- Carries a depth camera on a robot's mast and lets a user tilt it by hand.
- Datum: the horizontal pivot axis, camera level.
- Camera: 104 g; flat back 7 mm ahead of the pivot, lenses 35 mm above it. M3 threads, 6 mm deep, level with the lenses, 11 mm either side of centre.
- Mast head: a slot with two steel plates, 8 mm apart, pressed together by 420 N along a 4 mm pivot screw. The slot's floor is a cradle of 6.3 mm radius.
- Head's top: one face 6.5 mm from the pivot, sloping 15° down to the front; another 7.7 mm from it, sloping 35°.
- Travel: 20° up and down, ending on those faces.
- The camera must hold its angle while driving. A hand may push it back with 100 N.
- 1,200 a year, indoors.

The spring force never lets go, so the tongue needs a material that resists creep and wear. I choose nylon with 30% glass and mould it.

The 8 mm tongue touches the plates only on two raised rings, 3.6 to 5.4 mm in radius. The pressure is 420/51 = 8 MPa, and the known radius makes the friction predictable: 2 × 0.25 × 420 × 4.5 = 945 N mm. The camera's weight asks about 35 N mm.

The block's underside lies 7.7 mm from the pivot and meets the steeper face when looking down. A second flat, at 20° to it and 6.5 mm from the pivot, is the stop for looking up.

An upright, 32 mm wide and 3.5 mm thick, takes the camera. It narrows to 27 mm at its foot, 17 mm under the lenses, where 100 N gives 1700/55 = 31 MPa. The block's roof beneath is weaker, 2.4 mm thick over the hollow: if 27 mm of its width took the whole moment, it would see 1700/26 = 65 MPa. Moist nylon with 30% glass bears about 100 MPa, so both hold. The mould opens front to back, so the block can be cored out from the rear. Two slides form the rings and pivot hole. The camera's screw holes are slightly long, since they are cored the same way.

The part in CadQuery (millimetres):

```python
"""Tilt block. The pivot is the x axis, and the camera looks toward -y. y runs along the block, the way in which its mould opens;
with the camera level, the block stands turned 15° about the pivot from how it is drawn here, its front down."""

from math import radians, sin, tan
import cadquery as cq

HEIGHT = 250
M3_HOLE = 3.4
DRAFT = 1
PIVOT_Y, PIVOT_Z, BLOCK_SLOPE, TILT = 2.5, 202.5, 15, 20
SEAT_H, BLOCK_UNDER = 6.5, 7.7
BLOCK_W, BLOCK_H, BLOCK_L = 40, 11.5, 21
BLOCK_WALL, BLOCK_ROOM, BLOCK_PARTING, BLOCK_DRAFT = 2.2, 5.2, -2.1, 1.5
TONGUE_T = 8
TONGUE_R = 6
TONGUE_STEM = 11
PIVOT_HOLE = 4.2
FRICTION_RING, RING_H = (3.6, 5.4), 0.3  # inner and outer radius of the tongue's two raised faces
UPRIGHT_W, UPRIGHT_T, CAMERA_SCREW_X = 32, 3.5, 11
CAMERA_H = 25
CAMERA_DEPTH = 24
CAMERA_FRONT = -28.5
CAMERA_Z, CAMERA_BACK = HEIGHT - CAMERA_H / 2, CAMERA_FRONT + CAMERA_DEPTH


def both_sides(half):
    """A whole outline from the points of its +x half."""
    return [*half, *[(-x, y) for x, y in reversed(half)]]


def camera_seat():
    """The face of the tilt block that takes the camera's back; its origin is level with the lenses."""
    level = cq.Plane((0, CAMERA_BACK - PIVOT_Y, CAMERA_Z - PIVOT_Z), (-1, 0, 0), (0, 1, 0))
    return cq.Plane(cq.Location((0, 0, 0), (1, 0, 0), -BLOCK_SLOPE) * level.location)


def block_hollow():
    """Cores the tilt block and its tongue out from the rear"""
    room = (
        cq.Workplane("XZ", origin=(0, BLOCK_L / 2, BLOCK_UNDER + BLOCK_H - BLOCK_WALL - BLOCK_ROOM / 2))
        .slot2D(BLOCK_W - 3 * BLOCK_WALL, BLOCK_ROOM)
        .extrude(BLOCK_L - BLOCK_WALL, taper=DRAFT)
    )
    stem = (
        cq.Workplane("XZ", origin=(0, BLOCK_L / 2, PIVOT_HOLE / 2 + BLOCK_WALL - 0.5 + BLOCK_H / 2))
        .placeSketch(cq.Sketch().rect(TONGUE_T - 2 * BLOCK_WALL, BLOCK_H).vertices().fillet(1))
        .extrude((BLOCK_L + TONGUE_STEM) / 2 - BLOCK_WALL + 0.5, taper=DRAFT)
    )
    return room.union(stem)


seat, hollow, drop = camera_seat(), block_hollow(), CAMERA_Z - PIVOT_Z - BLOCK_UNDER - BLOCK_H + 2.5

flank, lean = TONGUE_T / 2 - RING_H, 2 * TONGUE_R * tan(radians(BLOCK_DRAFT))
flanks = (
    cq.Workplane("XY")
    .polyline(both_sides([(flank - lean, -2 * TONGUE_R), (flank, 0), (flank - lean, 2 * TONGUE_R)]))
    .close()
    .extrude(2 * BLOCK_H, both=True)
)
inner, outer = FRICTION_RING  # the cone round each ring leads the tongue in between the pressure plates
face = [
    (flank, PIVOT_HOLE / 2),
    (flank, inner - RING_H),
    (TONGUE_T / 2, inner),
    (TONGUE_T / 2, outer),
    (TONGUE_T / 2 - TONGUE_R + outer, TONGUE_R),
]
rings = cq.Workplane("XY").polyline(both_sides(face)).close().revolve(360, (0, 0, 0), (1, 0, 0))
tongue = (
    cq.Workplane("YZ")
    .circle(TONGUE_R)
    .extrude(TONGUE_T / 2, both=True)
    .union(cq.Workplane("XY").box(TONGUE_T, TONGUE_STEM, BLOCK_UNDER + BLOCK_H / 2, centered=(True, True, False)))
    .intersect(flanks)
    .union(rings)
    .cut(cq.Workplane("YZ").circle(PIVOT_HOLE / 2).extrude(TONGUE_T / 2, both=True))
)

section = cq.Workplane("XZ", origin=(0, BLOCK_PARTING, BLOCK_UNDER + BLOCK_H / 2)).placeSketch(
    cq.Sketch().slot(BLOCK_W - BLOCK_H, BLOCK_H)
)
# the stop for looking up
stop = (
    cq.Workplane("XY")
    .box(2 * BLOCK_W, 2 * BLOCK_W, BLOCK_W, centered=(True, True, False))
    .translate((0, 0, SEAT_H - BLOCK_W))
    .rotate((0, 0, 0), (1, 0, 0), TILT)
)
corners = both_sides([(UPRIGHT_W / 2 - 3, -drop), (UPRIGHT_W / 2, -6), (UPRIGHT_W / 2, 6)])
upright = (
    cq.Workplane(seat)
    .placeSketch(cq.Sketch().polygon([*corners, corners[0]]).vertices().fillet(2))
    .extrude(UPRIGHT_T, taper=BLOCK_DRAFT)
)
# the screws' holes are long, since they are cored along y
screw_holes = (
    cq.Workplane("XZ", origin=(0, seat.origin.y - 1, seat.toWorldCoords((0, 0, UPRIGHT_T / 2)).z))
    .pushPoints([(-CAMERA_SCREW_X, 0), (CAMERA_SCREW_X, 0)])
    .slot2D(M3_HOLE + UPRIGHT_T * sin(radians(BLOCK_SLOPE)), M3_HOLE, 90)
    .extrude(-2 * UPRIGHT_T, taper=-BLOCK_DRAFT)
)
block = (
    section.extrude(BLOCK_L / 2 + BLOCK_PARTING, taper=BLOCK_DRAFT)
    .union(section.extrude(BLOCK_PARTING - BLOCK_L / 2, taper=BLOCK_DRAFT))
    .faces("<Y")
    .edges()
    .fillet(0.8)
    .cut(stop)
    .union(tongue)
    .union(upright)
    .cut(screw_holes)
    .cut(hollow)
)

result = block
```
